The lid of a delivery robot is a hollow white shell, open below. Close it, so that customers see a clean underside and the bin's seal has a face to press on. Datum: the lid's centre, y to the hinge side, mm.
- Shell at its open edge: 348 × 334 outside, corner radius 105, sides crowned to 700, walls 2.5 thick and leaning in 5 degrees.
- Two hinge feet, 12 wide, at x ±51.2, start at y 102 and run out toward the rear. Their undersides are flush with the panel's.
- A catch, 40 wide and 2 thick, comes down at y −161.
- A 2 mm cable leaves at x −59.7, behind y 149.
- The seal is soft foam, about 19 N in all, running between y −151 and y 143.
- It stays shut for life. 300 a year.

Only 19 N presses on this panel, spread round its edge, so a flat 2 mm sheet is stiff enough. White ABS matches the shell, bonds to it well and needs no paint. A router with a 2 mm cutter cuts the whole outline, down to the slots' 1 mm corners, so no mould is needed. A laser won't do: it melts the edges of ABS and gives off hydrogen cyanide.

The outline is drawn in about 3 mm from the shell's edge: the wall, plus what the wall leans in over the panel's thickness, plus 0.3 mm for adhesive. Without that 0.3 mm, the panel's upper edge would touch the wall all round, and the gap would be only 0.17 mm at the shell's open edge. With it, the gap is 0.3 mm at the upper edge and nearly 0.5 mm at the open edge. Shell and panel then lie open side down on a flat board, cut out for the catch and the cable, while the adhesive sets, so that they end flush.

Each hinge foot gets a slot 13 mm wide, open to the rear and half a millimetre clear all round. The foot fills it flush, so the foam crosses from panel to metal without a step. The cable's notch widens the left slot, but only behind y 149, outside the seal. The catch gets a notch 42 mm wide from y −159 to the front edge, 8 mm outside the seal. No opening is left within the sealed area except the thin joints round the feet.

The part in FreeCAD (millimetres):

```python
"""Lid panel."""

import math
import FreeCAD as App
import Part
from FreeCAD import Vector


def cos(angle):
    return math.cos(math.radians(angle))


def tan(angle):
    return math.tan(math.radians(angle))


def pair(x, y):
    return [(-x, y), (x, y)]


THIN_WALL = 2.5
LID_PLAN = (348, 334, 105, 700)
LID_Y = -23
LID_DRAFT = 5
LID_PANEL_T = 2
LID_PANEL_GAP = 0.3  # room for adhesive at the panel's upper edge
KEY_Y = 126
PIVOT_BACK = 179
NECK_X = 51.2
NECK_T = 12
NECK_FOOT = (43, 100)
STRIKER_W = 40
STRIKER_Y = -161


def corner_centre(plan):
    """The centre of a plan's rear right corner."""
    width, length, corner, crown = plan
    a, b = width / 2 - crown, length / 2 - crown
    apart = math.hypot(a, b)
    reach = math.sqrt((crown - corner) ** 2 - apart**2 / 4)
    return Vector(a / 2 - b / apart * reach, b / 2 - a / apart * reach, 0)


def crowned(plan, inset=0.0, y=0.0):
    """A plan of four crowned sides and four round corners, drawn in by inset."""
    width, length, corner, crown = plan
    a, b, centre = width / 2 - crown, length / 2 - crown, corner_centre(plan)
    p, q = [centre + (centre - c).normalize() * (corner - inset) for c in (Vector(a, 0, 0), Vector(0, b, 0))]
    m = centre + ((p + q) * 0.5 - centre).normalize() * (corner - inset)
    side, end = Vector(width / 2 - inset, 0, 0), Vector(0, length / 2 - inset, 0)
    at = lambda v, sx, sy: Vector(sx * v.x, sy * v.y + y, 0)
    arcs = []
    for s in (1, -1):
        arcs += [
            (at(p, s, -s), at(side, s, 1), at(p, s, s)),
            (at(p, s, s), at(m, s, s), at(q, s, s)),
            (at(q, s, s), at(end, 1, s), at(q, -s, s)),
            (at(q, -s, s), at(m, -s, s), at(p, -s, s)),
        ]
    return Part.Face(Part.Wire([Part.Arc(*arc).toShape() for arc in arcs]))


def notch(x, y, width, length):
    """A cutter with round corners, centred on x and reaching back from y."""
    box = Part.makeBox(width, length, LID_PANEL_T + 2, Vector(x - width / 2, y, -1))
    return box.makeFillet(1, [e for e in box.Edges if e.BoundBox.ZLength > LID_PANEL_T])


panel = crowned(LID_PLAN, THIN_WALL / cos(LID_DRAFT) + LID_PANEL_T * tan(LID_DRAFT) + LID_PANEL_GAP)
panel = panel.extrude(Vector(0, 0, LID_PANEL_T))
for x, y in pair(NECK_X, PIVOT_BACK - LID_Y - NECK_FOOT[1] - 0.5):  # for the hinge feet
    panel = panel.cut(notch(x, y, NECK_T + 1, 90))
panel = panel.cut(notch(-NECK_X - 5, KEY_Y + 23, NECK_T + 1, 30))  # for the cable, outside the seal
panel = panel.cut(notch(0, STRIKER_Y + 2 - 20, STRIKER_W + 2, 20))  # for the catch

result = panel
Part.show(result)
```
